- A pair of these grips a rib on a fresh moulding, at up to 80 °C, without marking it. Customers' mouldings differ, so the shape will be altered from order to order.
- Datum: the gripper's axis for x, its front face for z.
- Jaw post: 5 mm wide, from x 7.6 to 11.6 at mid-travel, and 13 mm high. It has two M2.5 threads along x, at z 4.3 and 10.
- Jaw travel: 2.1 mm inward, 2.2 mm outward. The opposite finger mirrors this one.
- Rib: 16 to 20 mm across, up to 15 mm high.
- Grip: 22 N on each finger, at worst at its tip.
- The screws must stay tight although the finger gets warm.
- Quantity: 1,600 a year.

ASA is soft enough for a warm moulding and should stay stiff at 80 °C, which a test must confirm. Printing suits a shape that changes with the order; a mould would not.

The gripping face lies at x 9, so the pair stands from 13.8 to 22.4 mm apart and covers the ribs with room to enter. The finger ends at z 31, 18 mm beyond the post.

A slot, 5.3 mm wide, fits over the post. Behind it are 3 mm of plastic with 3.7 mm screw holes. These leave room for a steel sleeve round each screw, so the clamping force goes to the post and the plastic cannot creep under it.

The tip has a notch 4.4 mm wide and 11.5 mm long. Bending is worst at the upper screw, where slot and hole weaken the finger: 22 N × 21 mm gives about 16 MPa. The finger is printed lying on its gripping face, so that this stress runs along the layers and not across them.

The model, in CadQuery:

```python
"""Finger. Here z runs from the gripper's rear face; the front face, the brief's datum, lies at z 44."""

import cadquery as cq

POST_X = 7.6
POST_T = 4
POST_W = 5
POST_END = 57
FINGER_SCREWS = (48.3, 54)
FINGER_SLEEVE_D = 3.5  # a steel sleeve takes each screw's load off the plastic
FINGER_Z, FINGER_END, FINGER_BACK, NOTCH_W, NOTCH_Z = 45, 75, 14.6, 4.4, 63.5
FINGER_SECTION = [(9, 4.8), (13.2, 7.5), (FINGER_BACK, 3.2)]

section = FINGER_SECTION + [(x, -y) for x, y in reversed(FINGER_SECTION)]

notch = cq.Workplane("XY", origin=(POST_X, 0, NOTCH_Z)).box(
    FINGER_BACK - POST_X, NOTCH_W, FINGER_END - NOTCH_Z, centered=(False, True, False)
)
post = cq.Workplane("XY", origin=(POST_X, 0, FINGER_Z)).box(
    POST_T, POST_W + 0.3, POST_END + 0.3 - FINGER_Z, centered=(False, True, False)
)
screws = (
    cq.Workplane("YZ", origin=(FINGER_BACK, 0, 0))
    .pushPoints([(0, z) for z in FINGER_SCREWS])
    .circle((FINGER_SLEEVE_D + 0.2) / 2)
    .extrude(POST_X - FINGER_BACK)
)

result = (
    cq.Workplane("XY", origin=(0, 0, FINGER_Z))
    .polyline(section)
    .close()
    .extrude(FINGER_END - FINGER_Z)
    .cut(notch)
    .faces(">Z")
    .edges()
    .chamfer(0.6)
    .cut(post)
    .cut(screws)
)
```
